The elbow of a vacuum robot turns on a fixed post under the first link. Depths count from the link's underside, angles from the link's axis.

- Link: 5 thick, 16 mm pilot bore. On a 31 circle, four countersunk M4 holes from 45° and a 3 mm dowel hole at 0°.
- The turning hub begins at 5.7, with a 29 mm opening.
- Two 20 x 32 x 7 angular bearings: the first starts at 8.5, the second ends at 35.5. Inner rings are 23.9 across; each bearing may be 0.25 narrow.
- A fixed pulley with a 20 mm socket, floor at 38.4, must clamp the inner rings through its M5 centre screw. Its 3 mm dowel is at radius 6.3, 0°.

One belt pulls the pulley with 250 N at 45.7; the hub returns this force through the bearings, at the same height. Another pulls the hub with 220 N at 13. The payload adds 4.6 N m of bending, the pulley 3 N m of torque.

Bending stress is worst at the first bearing's shoulder. The pulley's 250 N cancel out there, which leaves 220 x 4.5 + 4600 = 5600 N mm. The grinding relief leaves 19.6 mm, so the stress is 5600 / 739 = 8 MPa. 304 yields at more than twenty times that, so stiffness is what I look after: one solid piece with a broad flange.

The flange is 42 mm across and 5 thick, 0.7 clear of the turning hub, and takes the M4 threads right through. A 16 mm pilot centres it. The shoulder is 23.5 mm, so it touches the inner ring only.

The post ends at 37.7, 0.7 short of the pulley's floor. If both bearings are 0.25 narrow, 0.2 remains, and the screw still clamps the rings and not the post. The pulley's torque puts 3 / 0.0063 = 480 N on its dowel, about 70 MPa in shear. I turn the post from bar and grind the bearing seat.

The model, in CadQuery:

```python
"""Elbow post. Fixed in the first link; it carries the elbow bearings and the post pulley."""

import math
import cadquery as cq

FIT = 0.04
PRESS_SEAT = {3: 2.98, 4: 3.97, 8: 7.97}  # reamers for pressed pins: under size by twice the hole's tolerance or more
RUNNING_GAP = 0.5
EDGE = 0.5
FINE_EDGE = 0.3
PITCH = {2: 0.4, 2.5: 0.45, 3: 0.5, 4: 0.7, 5: 0.8}
DOWEL_D = 3
DOWEL_SINK = 5
REAM_STOCK, REAM_RUN = 0.2, 0.6  # a reamed hole is drilled this much smaller and deeper
GRINDING_RELIEF_WIDTH, GRINDING_RELIEF_DEPTH = 1.5, 0.2
SHOULDER_RING_T = 5
SHOULDER_DISC_T = 3
FIRST_DECK = 5
DISC_Z = -SHOULDER_RING_T - RUNNING_GAP
FIRST_Z = DISC_Z - SHOULDER_DISC_T
ELBOW_BEARING_BORE = 20
ELBOW_HIGH_Z = -22
ELBOW_LOW_Z = -49
POST_PILOT, POST_FLANGE, POST_FLANGE_T, POST_SHOULDER = 16, 42, 5, 23.5
ELBOW_POST_CIRCLE = 31
POST_SOCKET_H = 2.9
PRELOAD_GAP = 0.7  # a post ends this much short, so that its screw clamps the inner rings of the narrowest pair that ISO 492 allows
POST_DOWEL_R = 6.3


def polar(r, angle):
    return r * math.cos(math.radians(angle)), r * math.sin(math.radians(angle))


def circle(d, count, first=0):
    return [polar(d / 2, first + 360 * k / count) for k in range(count)]


CENTRE = [(0, 0)]
ELBOW_POST_SCREW_D = 4
ELBOW_POST_SCREWS = circle(ELBOW_POST_CIRCLE, count=4, first=45)
POST_PULLEY_SCREW_D, POST_PULLEY_THREAD_DEPTH = 5, 9.5  # at 3 N m, locked with a dot of low-outgassing epoxy
ELBOW_POST_DOWEL = polar(ELBOW_POST_CIRCLE / 2, 0)
POST_DOWEL = polar(POST_DOWEL_R, 0)


def underside(z):
    """A face that looks down."""
    return cq.Plane(origin=(0, 0, z), xDir=(1, 0, 0), normal=(0, 0, -1))


def half_section(*corners):
    """The half section of a turned piece from its corners (diameter, z) or (diameter, z, chamfer)."""
    spots = [cq.Vector(c[0] / 2, c[1]) for c in corners]
    points = []
    for k, (corner, spot) in enumerate(zip(corners, spots)):
        neighbours = spots[k - 1], spots[(k + 1) % len(spots)]
        points += [spot + (n - spot).normalized() * corner[2] for n in neighbours] if len(corner) == 3 else [spot]
    return cq.Workplane("XZ").polyline(points).close()


def drilled(body, face, points, d, depth):
    return body.copyWorkplane(cq.Workplane(face)).pushPoints(points).hole(d, depth)


def tapped(body, face, points, d, thread_depth):
    """Blind threads, with the tap drill three pitches deeper."""
    body = drilled(body, face, points, d, thread_depth)
    return drilled(body, face, points, d - PITCH[d], thread_depth + 3 * PITCH[d])


def dowel_seat(body, face, points, d=DOWEL_D, depth=DOWEL_SINK):
    body = drilled(body, face, points, PRESS_SEAT[d], depth)
    return drilled(body, face, points, d - REAM_STOCK, depth + REAM_RUN)


origin = FIRST_Z - FIRST_DECK
shoulder, end = ELBOW_HIGH_Z - origin, ELBOW_LOW_Z - POST_SOCKET_H + PRELOAD_GAP - origin
groove = shoulder - GRINDING_RELIEF_WIDTH
groove_d = ELBOW_BEARING_BORE - 2 * GRINDING_RELIEF_DEPTH

# A bearing post that hangs from a link's deck; z = 0 on its flange.
post = half_section(
    (0, end),
    (ELBOW_BEARING_BORE, end, EDGE),
    (ELBOW_BEARING_BORE, groove),
    (groove_d, groove),
    (groove_d, shoulder),
    (POST_SHOULDER, shoulder),
    (POST_SHOULDER, -POST_FLANGE_T),
    (POST_FLANGE, -POST_FLANGE_T, FINE_EDGE),
    (POST_FLANGE, 0, FINE_EDGE),
    (POST_PILOT - FIT, 0),
    (POST_PILOT - FIT, FIRST_DECK, EDGE),
    (0, FIRST_DECK),
).revolve(360, (0, 0), (0, 1))
post = drilled(post, cq.Plane.XY(), ELBOW_POST_SCREWS, ELBOW_POST_SCREW_D, POST_FLANGE_T)
post = dowel_seat(post, cq.Plane.XY(), [ELBOW_POST_DOWEL], depth=POST_FLANGE_T)
post = tapped(post, underside(end), CENTRE, POST_PULLEY_SCREW_D, POST_PULLEY_THREAD_DEPTH)
post = dowel_seat(post, underside(end), [POST_DOWEL])

result = post
```
